Two of these, one behind the other, join a model helicopter's body to its skids and soften landings. Measured from the floor and the middle plane, each meets the flat underside of a metal block at 63 mm height, 44 mm long across the helicopter, with two M3 screws 20 mm apart. It holds an 8 mm skid tube at 98 mm to each side, its axis 6.5 mm up, and an M3 grub screw from above must keep each tube from sliding. In the worst landing one tube pushes up with 65 N. It works on damp grass, and 2,000 are needed a year.

An arch in one piece can do both jobs, stand and spring, if its material gives. Glass-filled nylon does, and at 2,000 a year it can be moulded with its eyes.

The band is 21 mm wide and 4.4 thick. The load's lever runs from the tube to the block's end, 98 - 22 = 76 mm, so 65 N makes 4,940 N mm. With the draft taken off, the section's modulus is about 64 mm³: 77 MPa, against about 100 for the moist material. The knees are rounded by 26 mm outside, so that no corner gathers stress.

The mould parts on the middle of the width, and the band, the eyes and their bores fall away from there by 0.6°. Only the bosses' flat tops have no draft; they reach just 3 mm into each half and come out without it. The eyes are 13 mm across, with a boss on top that gives the grub screw more thread. The screws' holes lie across the mould's pull and are drilled in a jig.

The part in FreeCAD (millimetres):

```python
"""Strut."""

import math

import FreeCAD as App
import Part
from FreeCAD import Vector

Y = Vector(0, 1, 0)
Z = Vector(0, 0, 1)
CLEAR = {2.5: 2.7, 3: 3.2}
DRAFT = 0.6
STRUT_W = 21
STRUT_T = 4.4
STRUT_TOP = 63
STRUT_KNEE = 58
STRUT_SCREWS = 20
SKID_D = 8
SKID_Y = 98
EYE_D = 13
EYE_BOSS = 10.2


def outline(points, z):
    """A polygon at height z; a third number rounds that corner."""
    corners = [Vector(p[0], p[1], z) for p in points]
    ends, arcs = [], []
    for i, (x, y, *radius) in enumerate(points):
        corner = corners[i]
        if radius:
            r = radius[0]
            before = (corners[i - 1] - corner).normalize()
            after = (corners[(i + 1) % len(corners)] - corner).normalize()
            half = before.getAngle(after) / 2
            reach = r / math.tan(half)
            middle = corner + (before + after).normalize() * (r / math.sin(half) - r)
            start, end = corner + before * reach, corner + after * reach
            ends.append((start, end))
            arcs.append(Part.Arc(start, middle, end).toShape())
        else:
            ends.append((corner, corner))
            arcs.append(None)
    edges = []
    for i, arc in enumerate(arcs):
        if arc:
            edges.append(arc)
        edges.append(Part.LineSegment(ends[i][1], ends[(i + 1) % len(ends)][0]).toShape())
    return Part.Wire(edges)


def double_cone(x, middle, end):
    """Along z through an eye, from radius end to middle and back to end."""
    lower = Part.makeCone(end, middle, STRUT_W / 2, Vector(x, eye, -STRUT_W / 2), Z)
    upper = Part.makeCone(middle, end, STRUT_W / 2, Vector(x, eye, 0), Z)
    return lower.fuse(upper)


def strut_arch(draft, z):
    """Across the helicopter: x sideways, y up from the floor; thinner by the draft on each face."""
    eye, foot, knee = EYE_D / 2, SKID_Y + 3, 26
    leg = math.atan2(STRUT_TOP - eye, foot - STRUT_KNEE)
    outer, inner = (
        [(foot - t / math.sin(leg), eye), (STRUT_KNEE - t * math.tan(leg / 2), STRUT_TOP - t, knee - t)]
        for t in (draft, STRUT_T - draft)
    )
    return outline(outer + [(-x, *rest) for x, *rest in outer[::-1] + inner] + inner[::-1], z)


eye, bore, draft = EYE_D / 2, SKID_D / 2 + 0.06, STRUT_W / 2 * math.tan(math.radians(DRAFT))

halves = [Part.makeLoft([strut_arch(0, 0), strut_arch(draft, s * STRUT_W / 2)], True, True) for s in (1, -1)]
part = halves[0].fuse(halves[1])
for x in (SKID_Y, -SKID_Y):
    part = part.fuse(double_cone(x, eye, eye - draft))
    part = part.fuse(Part.makeCone(3.2, 3, EYE_BOSS, Vector(x, eye, 0), Y))  # takes the skid's grub screw
part = part.removeSplitter()

for s in (1, -1):
    part = part.cut(double_cone(s * SKID_Y, bore, bore + draft))
    part = part.cut(Part.makeCylinder(CLEAR[3] / 2, STRUT_T + 2, Vector(s * STRUT_SCREWS / 2, STRUT_TOP + 1, 0), -Y))
    part = part.cut(Part.makeCylinder(3 / 2, EYE_D, Vector(s * SKID_Y, eye, 0), Y))

result = part.removeSplitter()
Part.show(result)
```
